This plate closes the top of a racing quadcopter's centre frame and carries its electronics. Datum: craft centre, x aft, y right, in mm.

- Eight arm tabs, 5 x 3, pass through it from below. Their ends are relieved for 0.8 at the foot and chamfered 0.5 at the tip. On each axis, two arms' outer faces start 40 out and diverge at 64° to the axis; tabs lie 3.5 to 8.5 along them, thickness inward.
- M3 screws: 44 out on each axis (the rear one flush) and on a 30.5 square.
- Camera side plates: tabs at x -31 to -26, y ±10 to ±12.
- M3 press nuts, 4.2 holes: (-29.4, ±3.3) and (35, ±12).
- The tail, a moulding screwed on top at the rear, covers the rear root screw and hangs below the plate from x 50.4 aft.
- A speed controller sits 2.8 above, with hot switches underneath near y ±19; it needs air.
- Wire grommet, 6 hole: (-22, -6.2).
- The cover's moulding stub, under 0.6 deep and 6 long in x, at (0, 49.5).
- Each arm pushes 30 N along its length.
- 1,500 a year.

The plate is mostly holes in known places, so I rout it from 3 mm phenolic laminate. It insulates, which matters under a bare circuit board. An arm's 30 N bears on about 1.4 x 1.7 mm of slot end between the corner reliefs, or about 12.5 MPa, which the laminate takes.

Each tab slot has 0.1 mm play all round. A router leaves round inside corners, so 1.6 mm holes relieve them and the tabs seat square.

For cooling there is a 22 mm square window in the middle and a 20 x 8 mm one under each row of switches. The outline reaches out to the four roots and is cut back between them to save mass. It ends straight at x = 49.5 mm, 0.9 mm short of the tail's hanging part.

The rear root screw is countersunk. A groove 0.6 mm deep at the right edge takes the moulding stub, so the cover's foot lies flat.

CAD program (build123d, mm):

```python
"""Upper plate."""

import math
from build123d import *

def sin(degrees):
    return math.sin(math.radians(degrees))


def cos(degrees):
    return math.cos(math.radians(degrees))


CLEAR_M3 = 3.2
SINK_M3 = 6.72
PRESS_NUT_HOLE = 4.2
RELIEF_D = 1.6  # drilled at the corners of the tab slots
PLATE_T = 3
APEX, ARM_ANGLE, ARM_T = 40, 26, 3
TAB = (3.5, 8.5)
TAB_PLAY = 0.1
ROOT_SCREW_R = 44
NOSE_R = 51
UPPER_OUTLINE = [(-43, 14.5), (-33, 19), (-27, 23), (-22, 32), (-8.5, 50), (8.5, 50), (22, 32), (49.5, 11)]
STACK_PITCH = 30.5  # the 30.5 x 30.5 M3 board pattern
UPPER_WINDOW = (22, 22, 4)
SWITCH_WINDOW, SWITCH_WINDOW_Y = (20, 8, 3), 19  # under each row of the speed controller's switches
LEAD_HOLE = (-22, -6.2, 6)
POD_FOOT = 50
GATE_W, GATE_GROOVE_W, GATE_GROOVE_DEPTH = 6, 3, 0.6  # groove for the cover's moulding stub: length between its end centres, width, depth
GATE_GROOVE_Y = POD_FOOT - 0.5
CAMERA_W = 20
CHEEK_T = 2
CHEEK_TAB = (-31, -26)
NOSE_BLOCK_SCREW = (-29.4, 3.3)
TAIL_SCREW = (35, 12)


def outline(points):
    """A polygon where it is drawn, facing up whichever way round its corners are given."""
    area = sum(a[0] * b[1] - b[0] * a[1] for a, b in zip(points, [*points[1:], points[0]]))
    return Face(Wire.make_polygon([(*p, 0) for p in (points if area > 0 else points[::-1])]))


def both_sides(half):
    return [*half, *[(x, -y) for x, y in reversed(half)]]


def turned(point, angle):
    return (point[0] * cos(angle) - point[1] * sin(angle), point[0] * sin(angle) + point[1] * cos(angle))


QUARTERS = (0, 90, 180, 270)
STACK_HOLES = [(sx * STACK_PITCH / 2, sy * STACK_PITCH / 2) for sx in (-1, 1) for sy in (-1, 1)]


def on_arm(u, depth, hand=1):
    """Plan position of a point u along an arm of the rear root and depth behind its outer face."""
    return (APEX + u * sin(ARM_ANGLE) - depth * cos(ARM_ANGLE), hand * (u * cos(ARM_ANGLE) + depth * sin(ARM_ANGLE)))


def tab_slot(start, end):
    """Corners of the slot for an arm's tab: along the arm, and behind its outer face."""
    return (start - TAB_PLAY, -TAB_PLAY), (end + TAB_PLAY, -TAB_PLAY), (end + TAB_PLAY, ARM_T + TAB_PLAY), (start - TAB_PLAY, ARM_T + TAB_PLAY)


ARM_SLOTS = [[turned(on_arm(u, depth, hand), a) for u, depth in tab_slot(*TAB)] for a in QUARTERS for hand in (1, -1)]
CHEEK_SLOTS = [[(x, side * y) for x, y in ((CHEEK_TAB[0] - TAB_PLAY, CAMERA_W / 2 - TAB_PLAY), (CHEEK_TAB[1] + TAB_PLAY, CAMERA_W / 2 - TAB_PLAY),
                                           (CHEEK_TAB[1] + TAB_PLAY, CAMERA_W / 2 + CHEEK_T + TAB_PLAY), (CHEEK_TAB[0] - TAB_PLAY, CAMERA_W / 2 + CHEEK_T + TAB_PLAY))]
               for side in (1, -1)]
ROOT_HOLES = [turned((ROOT_SCREW_R, 0), a) for a in QUARTERS]
PRESS_NUTS = both_sides([NOSE_BLOCK_SCREW, TAIL_SCREW])


def reliefs(corners, toward):
    """Centres of the relief holes: a little off each corner, toward the open side."""
    centres = []
    for corner in corners:
        way = (Vector(*toward) - Vector(*corner)).normalized() * 0.2
        centres.append((corner[0] + way.X, corner[1] + way.Y))
    return centres


def slot_reliefs(slots):
    return [centre for slot in slots for centre in reliefs(slot, (sum(p[0] for p in slot) / 4, sum(p[1] for p in slot) / 4))]


def centre_outline(half, round_tail):
    with BuildSketch() as plan:
        with BuildLine():
            right, left = Polyline(*half), Polyline(*[(x, -y) for x, y in half])
            ThreePointArc(right @ 0, (-NOSE_R, 0), left @ 0)
            if round_tail:
                ThreePointArc(right @ 1, (NOSE_R, 0), left @ 1)
            else:
                Line(right @ 1, left @ 1)
        make_face()
    return plan.sketch


def upper_windows():
    """Cooling air reaches the speed controller from below, and the receiver's wires come up through a grommet."""
    with BuildSketch() as windows:
        RectangleRounded(*UPPER_WINDOW)
        with GridLocations(0, 2 * SWITCH_WINDOW_Y, 1, 2):
            RectangleRounded(*SWITCH_WINDOW)
        with Locations(LEAD_HOLE[:2]):
            Circle(LEAD_HOLE[2] / 2)
    return windows.sketch


with BuildPart() as plate:
    with BuildSketch():
        add(centre_outline(UPPER_OUTLINE, False))
        add(upper_windows(), mode=Mode.SUBTRACT)
        for slot in ARM_SLOTS + CHEEK_SLOTS:
            add(outline(slot), mode=Mode.SUBTRACT)
    extrude(amount=PLATE_T)
    with Locations(*slot_reliefs(ARM_SLOTS + CHEEK_SLOTS)):
        Hole(RELIEF_D / 2)
    with Locations(*ROOT_HOLES[1:], *STACK_HOLES):
        Hole(CLEAR_M3 / 2)
    with Locations((*ROOT_HOLES[0], PLATE_T)):
        CounterSinkHole(CLEAR_M3 / 2, SINK_M3 / 2, counter_sink_angle=90)  # flush under the tail
    with Locations(*PRESS_NUTS):
        Hole(PRESS_NUT_HOLE / 2)
    with BuildSketch(Plane.XY.offset(PLATE_T)), Locations((0, GATE_GROOVE_Y)):
        SlotCenterToCenter(GATE_W, GATE_GROOVE_W)
    extrude(amount=-GATE_GROOVE_DEPTH, mode=Mode.SUBTRACT)

result = plate.part
```
